Three joints in a small two-stroke's intake need the same seal, 450 a year: cylinder to plastic heat spacer, spacer to a metal bracket, and bracket to carburettor. The flat faces are 41 x 24 mm, except the cylinder's, which is 40 x 24 mm; from the centre of the 13 mm throat, two M5 screws pass 15.5 mm either side along the length, and a 3 mm passage that carries crankcase pulses to the fuel pump lies 7 mm along and 8.5 mm down. Petrol with oil wets the seal, the cylinder's side runs well above 100 °C, and both throat and pulse passage must stay tight against each other and the outside.

Petrol and heat together rule out common nitrile at the cylinder's joint, so all three gaskets are FKM. Using one material and one shape means that they cannot be mixed up in service. They are laser-cut from sheet, under extraction, because hot FKM gives off acid fumes.

I take 0.6 mm sheet, which the two screws squeeze to about 0.5 mm. Three soft joints lie in one stack, and thicker rubber would let the carburettor rock and the screws lose their tension.

The outline fills the whole face, 41 x 24 mm with 4 mm corners, because the land beside the pulse hole is scarce: 3 mm remain to the throat and 2 mm to the edge. The screw holes are 5.5 mm, so the gasket slips over the M5 screws without bunching, and throat and pulse hole match their passages at 13 and 3 mm. On the cylinder's shorter face the gasket stands out 0.5 mm at either end, which does no harm: 1.75 mm of land still lies beyond each screw hole.

The model, in CadQuery:

```python
"""Intake gasket."""

import cadquery as cq

CLEAR = {2.5: 2.9, 3: 3.4, 4: 4.5, 5: 5.5, 6: 6.6}  # clearance holes
CARB_BOLTS = 31
IMPULSE_AT = (-7, -8.5)
IMPULSE_D = 3
VENTURI_D = 13
CARB_FACE = (41, 24)
GASKET_T = 0.6


def carb_holes(depth):
    """A diaphragm carburettor of the Walbro WT pattern: a 13 throat between two M5 at 31 centres, and the fuel pump's impulse hole."""
    return (
        cq.Workplane("XY")
        .circle(VENTURI_D / 2)
        .pushPoints([(CARB_BOLTS / 2, 0), (-CARB_BOLTS / 2, 0)])
        .circle(CLEAR[5] / 2)
        .pushPoints([IMPULSE_AT])
        .circle(IMPULSE_D / 2)
        .extrude(depth)
    )


gasket = (
    cq.Workplane("XY")
    .box(*CARB_FACE, GASKET_T, centered=(True, True, False))
    .edges("|Z")
    .fillet(4)
    .cut(carb_holes(GASKET_T))
)

result = gasket
```
